Design the right-hand body cover of a hospital robot cart, 300 a year. Heights count from the floor, lengths from the arm's vertical axis, forward positive. The cover closes the side from 158 mm up to the deck and from the nose cover to the stern panel, whose outer face lies at −812 up to 515 high and at −788 from 585 up. At the foot, a steel plate's edge offers M4 threads at about 8, −197, −480 and −720, 171 high; a separate skirt later hides everything below 205. At the top, the deck's hanging wall ends between about 775 and 885 mm high, and three steel brackets stand behind it at −60, −300 and −690. A door about 520 long and 420 high fills the front middle, from 402 to 827 high. The cover is wiped with disinfectant and must come off with the deck in place.

A face almost a metre long at 300 a year suits thermoforming: one tool, then a router trims the edge and the door opening. The material is flame-retardant ABS with a 4 mm wall, painted.

No screw should show. Toward the top the skin steps in by 5 mm and runs 8 to 36 mm up behind the deck's wall, where the brackets back it. The cover is offered up low, pushed in and slid up. Four countersunk holes at the foot then hold it, behind the skirt. They are 5.5 mm wide, for shoulder screws of 5 mm, so the plastic is not clamped. Four round holes would still not let it move with temperature: each screw's cone fits its countersink within 0.1 mm, while over the 728 mm between the end screws ABS grows over 1 mm more than steel in 20 degrees. So the holes at 8, −197 and −720 are lengthwise slots, 5.5 by 9 mm, countersunk all along, in which the cover can move 1.75 mm either way; the one at −480 is round and holds it lengthwise.

The door leaves the cover as a C, open toward the nose. The flank swells outward below a sweeping crease and runs in to the door's edge, which stiffens the large face. A hollow lets the fingers get behind the door. Its middle follows the door's rear edge and is 18 mm deep, which leaves 14 mm behind the door's own 4 mm wall. An 11 mm deep hollow with its middle 20 mm outside the edge would be 4 mm deep at most at the edge, no more than that wall. The gap opens into the cart, so the cloth that wipes it must be damp, not dripping.

CAD program (build123d, mm):

```python
"""Right cover."""

import math
from collections import namedtuple
from functools import cache
from build123d import *

CLEAR = {2: 2.4, 2.5: 2.9, 3: 3.4, 4: 4.5, 5: 5.5, 6: 6.6, 8: 9, 10: 11, 12: 13.5}
POINT = 0.3  # height of a 118 degree drill point, in diameters
Drilling = namedtuple("Drilling", "place d depth tap thread flat sink ream pitch", defaults=(0, 0, False, 0, False, 0))


def facing(at, normal):
    """A place whose z points along the normal."""
    return Plane(origin=at, z_dir=normal).location


def plain(places, d, depth, **more):
    return [Drilling(place, d, depth, **more) for place in places]


def countersunk(places, size, depth):
    return plain(places, CLEAR[size], depth, sink=round(2.24 * size + 0.1, 1))


@cache
def drill_body(d, depth, tap, thread, flat, sink):
    mouth = [(tap / 2, 0), (tap / 2, -thread), (d / 2, -thread)] if tap else [(sink / 2, 0), (d / 2, (d - sink) / 2)] if sink else [(d / 2, 0)]
    foot = [(d / 2, -depth)] * (depth > thread) + [(0, -depth - (0 if flat else POINT * d))]
    return Solid.revolve(Face(Wire.make_polygon([(r, 0, z) for r, z in [(0, 1), (mouth[0][0], 1), *mouth[not sink:], *foot]])), 360, Axis.Z)


def drill(holes):
    """Cuts the holes in the part that is being built."""
    add([h.place * drill_body(*h[1:7]) for h in holes], mode=Mode.SUBTRACT)


def ease(t):
    t = min(max(t, 0), 1)
    return t * t * (3 - 2 * t)


def read_off(table, at):
    """A value between the rows of a table, which rise."""
    if at <= table[0][0]:
        return table[0][1]
    for (a, u), (b, v) in zip(table, table[1:]):
        if at <= b:
            return u + (v - u) * (at - a) / (b - a)
    return table[-1][1]


def steps(first, last, count):
    return [first + (last - first) * k / count for k in range(count + 1)]


def smooth(points, count=60):
    """Points along a spline through the given ones."""
    curve = Edge.make_spline([Vector(*p) for p in points])
    return [(p.X, p.Y) for p in curve.positions(steps(0, 1, count))]


SEAM = 2
COVER_WALL = 4
STRETCH = 6  # sections in one stretch of a cover's loft
COVER_LOW = 158
SKIRT_TOP = 205
LAP = 5  # the side covers step in and reach up under the deck
STERN_X, STERN_STEP = -795, (515, 585)
PLAN = [(162, 0), (160, 45), (150, 96), (128, 145), (92, 180), (50, 198), (-25, 219), (-130, 240), (-247, 254), (-360, 261), (-480, 264), (-620, 265), (-720, 265), (-765, 260), (-792, 241), (-822, 210)]
FLARE = [(-800, 38), (-500, 36), (-250, 31), (-100, 31), (50, 37), (128, 50), (162, 60)]  # x, and how far the foot of the body stands out
DOOR_TOP = [(48, 821), (-100, 825), (-235, 827), (-290, 811), (-332, 778), (-400, 706), (-450, 650), (-468, 612)]
DOOR_FOOT = [(-452, 575), (-400, 540), (-300, 497), (-200, 462), (-100, 432), (0, 410), (60, 402)]
CREASE = [(48, 846), (-100, 850), (-235, 852), (-305, 836), (-380, 785), (-460, 702), (-520, 630), (-540, 580), (-515, 535), (-430, 478), (-300, 418), (-150, 362), (0, 320), (100, 300), (170, 296)]
DECK_SEAM = [(-830, 795), (-770, 784), (-700, 776), (-600, 775), (-545, 785), (-450, 832), (-370, 873), (-310, 883), (-150, 875), (10, 867)]
LIP = [(2, 893), (-25, 892), (-70, 884), (-150, 883), (-215, 888), (-260, 902), (-310, 909), (-370, 899), (-450, 858), (-545, 816), (-610, 810), (-700, 812), (-770, 810)]
NOSE_SEAM = [(60, 402), (98, 352), (132, 292), (149, 215), (152, COVER_LOW)]
STERN_CREASE = [(-800, STERN_STEP[0]), (-420, 365)]
DOOR_SCOOP, DOOR_SCOOP_R, DOOR_SCOOP_DEPTH = ((-360, 750), (-432, 674)), 30, 18  # a hollow for the fingers; its middle follows the door's rear edge


@cache
def plan_line():
    return Edge.make_spline([Vector(*p) for p in PLAN], tangents=[Vector(0, 1), Vector(-0.7, -0.7)])


@cache
def plan_at(run):
    """Point and outward normal of the plan, so far along it from the nose; the right side counts negative."""
    line, side = plan_line(), math.copysign(1, run)
    point, way = line.position_at(abs(run) / line.length), line.tangent_at(abs(run) / line.length)
    return Vector(point.X, side * point.Y), Vector(way.Y, -side * way.X)


@cache
def plan_table():
    return [(plan_at(run)[0].X, run) for run in steps(plan_line().length, 0, 400)]


def run_at(x):
    return read_off(plan_table(), x)


@cache
def side_lines():
    """The door's edge and the crease, both carried on round the nose, and the deck's seam."""
    door = smooth(DOOR_TOP + DOOR_FOOT, 90)
    return [(300, door[0][1]), *door, (300, door[-1][1])], [(300, CREASE[0][1]), *smooth(CREASE, 70), (300, CREASE[-1][1])], smooth(DECK_SEAM)


def depth_in(line, x, z):
    """How far a point lies inside a line that is open toward the nose; negative outside."""
    nearest, inside = math.inf, False
    for (ax, az), (bx, bz) in zip(line, line[1:]):
        t = min(max(((x - ax) * (bx - ax) + (z - az) * (bz - az)) / ((bx - ax) ** 2 + (bz - az) ** 2), 0), 1)
        nearest = min(nearest, math.hypot(x - ax - t * (bx - ax), z - az - t * (bz - az)))
        inside ^= (az > z) != (bz > z) and ax + (z - az) * (bx - ax) / (bz - az) < x
    return nearest if inside else -nearest


@cache
def bulge(x, z):
    """How far the skin stands out from the plan: the crowned flank, less the hollow at the stern and the door's recess."""
    door, crease, seam = side_lines()
    height = min(max((z - SKIRT_TOP) / (read_off(seam, x) - SKIRT_TOP), 0), 1)
    hollow = 0.72 * ease((STERN_CREASE[1][0] - x) / 360) * ease((z - read_off(STERN_CREASE, x)) / (STERN_STEP[1] - STERN_STEP[0]))
    flank = (read_off(FLARE, x) + LAP) * (1 - height**3) * (1 - hollow) - LAP
    out, within = -depth_in(door, x, z), depth_in(crease, x, z)
    band = 0 if out <= 0 else 1 if within <= 0 else out / (out + within)
    scoop = DOOR_SCOOP_DEPTH * ease(1 - abs(depth_in(DOOR_SCOOP, x, z)) / DOOR_SCOOP_R)
    return flank * (band + ease(band)) / 2 - scoop


def skin_point(run, z):
    point, normal = plan_at(run)
    return point + normal * bulge(round(point.X, 3), z) + Vector(0, 0, z)


def on_skin(x, z, side=1, depth=0, point=skin_point):
    """A place on a cover, or so deep under its face, with z pointing out."""
    run = side * run_at(x)
    along = point(run + 3, z) - point(run - 3, z)
    return facing(point(run, z), (along.Y, -along.X, 0)) * Pos(0, 0, -depth)


def skin(rows, first, last):
    """A shell, lofted through rows of points on its outer face; first and last are the normals of the end sections."""
    marks = [0]
    for a, b in zip(rows[0], rows[0][1:]):
        marks.append(marks[-1] + (b - a).length)
    sections = []
    for i, row in enumerate(rows):
        inner = []
        for j, point in enumerate(row):
            across = row[min(j + 1, len(row) - 1)] - row[max(j - 1, 0)]
            along = first if i == 0 else last if i == len(rows) - 1 else rows[i + 1][j] - rows[i - 1][j]
            inner.append(point - along.cross(across).normalized() * COVER_WALL)
        curves = [Edge.make_spline(points, parameters=marks) for points in (row, inner)]
        sections.append(Wire([curves[0], Edge.make_line(row[-1], inner[-1]), curves[1], Edge.make_line(inner[0], row[0])]))
    stretches = [Shell.make_loft(sections[k:k + STRETCH + 1]) for k in range(0, len(rows) - 1, STRETCH)]
    return Solid(Shell([Face(sections[0]), Face(sections[-1]), *(face for stretch in stretches for face in stretch.faces())])).fix()


def body_skin(runs, heights, point=skin_point):
    ends = [Vector(0, 0, 1).cross(plan_at(run)[1]) for run in (runs[0], runs[-1])]
    return skin([[point(run, z) for z in heights] for run in runs], *ends)


@cache
def side_skin():
    return body_skin(steps(100, plan_line().length - 8, 104), steps(130, 940, 81))


def side_view(*runs):
    """An outline in the side view. Each run of points is a spline; straight lines join the runs."""
    runs = [[Vector(x, 0, z) for x, z in run] for run in runs]
    edges = []
    for run, following in zip(runs, runs[1:] + runs[:1]):
        edges += [Edge.make_spline(run)] if len(run) > 1 else []
        edges += [Edge.make_line(run[-1], following[0])] if run[-1] != following[0] else []
    return Face(Wire(edges))


def side_outline():
    stern = [skin_point(run_at(STERN_X + 3), z) for z in steps(LIP[-1][1], COVER_LOW, 12)]
    return side_view(NOSE_SEAM[::-1], (DOOR_TOP + DOOR_FOOT)[::-1], [(DOOR_TOP[0][0], DOOR_TOP[0][1] + SEAM)], [(6, 867), (3, 871.5), (2, 877)], LIP, [(p.X, p.Z) for p in stern])


FOOT_SCREWS = [(x, 171) for x in (0, -200, -480, -720)]  # x on the plan line, and height; the flare carries the first two holes 9 and 3 forward
COVER_SCREW = (5, 12)  # the formed covers hang on countersunk shoulder screws, M4: the shoulder's diameter, and the whole length
FOOT_SLOT = 9  # length of three of the foot's holes, in which the cover moves with temperature; the one at -480 is round


def skin_places(points, side, depth=0, point=skin_point):
    return [on_skin(x, z, side, depth, point) for x, z in points]


def cover_screw_holes(places):
    return [hole._replace(d=COVER_SCREW[0] + 0.5) for hole in countersunk(places, 4, COVER_WALL + 1)]


def side_cover_holes(side):
    return cover_screw_holes(skin_places(FOOT_SCREWS, side))


@cache
def slot_body(d, depth, sink):
    """A slot along x, countersunk all along."""
    with BuildPart() as body:
        for z, wide in ((-depth, d), ((d - sink) / 2, d), (1, sink + 2)):
            with BuildSketch(Plane.XY.offset(z)):
                SlotCenterToCenter(FOOT_SLOT - d, wide)
        loft(ruled=True)
    return body.part


def cut_slots(holes):
    """Cuts the holes as level slots in the part that is being built."""
    for h in holes:
        out = Plane(h.place).z_dir
        add(Plane(h.place.position, Vector(0, 0, 1).cross(out), out).location * slot_body(h.d, h.depth, h.sink), mode=Mode.SUBTRACT)


def handed(part, side):
    return part if side > 0 else mirror(part, Plane.XZ)


@cache
def make_side_cover(side=1):
    if side < 0:
        return handed(make_side_cover(), side)
    with BuildPart() as cover:
        add(side_skin())
        extrude(side_outline(), 400, dir=(0, 1, 0), mode=Mode.INTERSECT)
        front, middle, fixed, rear = side_cover_holes(1)
        drill([fixed])
        cut_slots([front, middle, rear])
    return cover.part


result = make_side_cover(-1)
```
